Each end of a servo motor's stator stack needs a piece that insulates it from the coils and keeps their end turns in place while a needle winds them.

- Stack face (datum): twelve teeth at 30°, each 14.5 mm wide, from radius 56.6 to 72.5 mm; stator bore Ø107, through which the rotor passes.
- Coils: 23 turns of three 1.18 mm wires round each tooth, from radius 57.2 to 72.2, building up to 10.2 mm. The needle travels between neighbouring teeth.
- Slot liners: aramid paper 0.25 mm thick on the slots' walls. They stand 3 mm out of the stack, beside the caps, and keep the wire off the end sheet's edge there.
- Room: 18 mm high and radius 80 mm, less four bolt bosses Ø14 at radius 83 mm, 90° apart and each 7.5° off a tooth's middle, and two pin bosses Ø9 at radius 81.5 mm, opposite each other and in line with teeth.
- 230 V, class F (155 °C), with varnish cured in an oven.
- 8,000 a year.

Class F heat and a varnish oven rule out the cheaper nylons, so I mould this in PPS with 40% glass.

On each tooth sits a cap 4.5 mm high with edges of R1.5. The wire bends over that radius and not over a sheet's sharp edge, and above the tooth the cap keeps the copper 4.5 mm from the steel. The caps are cored out from the stack's side to walls of 2 mm at the sides and top, and 2.6 to 2.9 mm at the ends, so they hardly sink.

Two walls, each 1.8 mm thick at the foot and reaching 15 mm up, hold the end turns. The coil rises 4.5 + 10.2 = 14.7 mm, so it stays just below them. The outer wall is a closed twelve-sided ring that ties all the caps together. The inner wall is twelve separate tabs 13.5 mm wide, which leaves the slots open for the needle. The tabs start at radius 54.8, clear of the 53.5 mm bore.

The model, in build123d:

```python
"""Coil former. Insulates one end of the stack, and holds the coils' ends between its walls."""

import math
from functools import cache
from build123d import *

TEETH = 12
TOOTH_W = 14.5
TOOTH_NECK = 56.6
TOOTH_ROOT = 72.5
COIL_FROM = 57.2
COIL_TO = 72.2
FORMER_T, FORMER_H, FORMER_WALL, CAP_H, CAP_R = 2, 15, 1.8, 4.5, 1.5  # the wire bends over a rounded cap on each tooth
OUTWARD = (Align.MIN, Align.CENTER)


def tan(degrees):
    return math.tan(math.radians(degrees))


def rounded_polygon(corners):
    """A sketch through (x, y) or (x, y, radius) corners, counterclockwise."""
    with BuildSketch() as outline:
        Polygon(*[c[:2] for c in corners], align=None)
        for x, y, radius in (c for c in corners if len(c) == 3):
            fillet(outline.vertices().sort_by_distance((x, y, 0))[0], radius)
    return outline.sketch


HALF_PITCH = 180 / TEETH


@cache
def cap_hollows():
    """They core out the caps on the teeth, from the side that lies on the stack."""
    with BuildPart() as hollows:
        with BuildSketch():
            with PolarLocations((COIL_FROM + COIL_TO) / 2, TEETH):
                RectangleRounded(COIL_TO - COIL_FROM - 1, TOOTH_W - 2 * FORMER_T, 1)
        extrude(amount=CAP_H - FORMER_T, taper=2)
    return hollows.part


inner, rise = TOOTH_NECK - FORMER_WALL, FORMER_H - FORMER_T
with BuildPart() as tooth:
    with BuildSketch(Plane.YZ.offset(inner)):
        half = TOOTH_W / 2
        add(rounded_polygon([(-half, 0), (half, 0), (half - CAP_H * tan(1), CAP_H, CAP_R), (CAP_H * tan(1) - half, CAP_H, CAP_R)]))
    extrude(amount=TOOTH_ROOT + FORMER_WALL / 2 - inner)
    with BuildSketch(Plane.XY.offset(FORMER_T)):
        with Locations((inner, 0)):
            Rectangle(FORMER_WALL, TOOTH_W - 1, align=OUTWARD)
    extrude(amount=rise, taper=1)
with BuildPart() as former:
    with BuildSketch():
        RegularPolygon(TOOTH_ROOT + FORMER_WALL, TEETH, major_radius=False, rotation=HALF_PITCH)
    extrude(amount=FORMER_H, taper=0.7)
    with BuildSketch():
        RegularPolygon(TOOTH_ROOT, TEETH, major_radius=False, rotation=HALF_PITCH)
    extrude(amount=FORMER_H, taper=-0.7, mode=Mode.SUBTRACT)
    with PolarLocations(0, TEETH):
        add(tooth.part)
    add(cap_hollows(), mode=Mode.SUBTRACT)

result = former.part
```
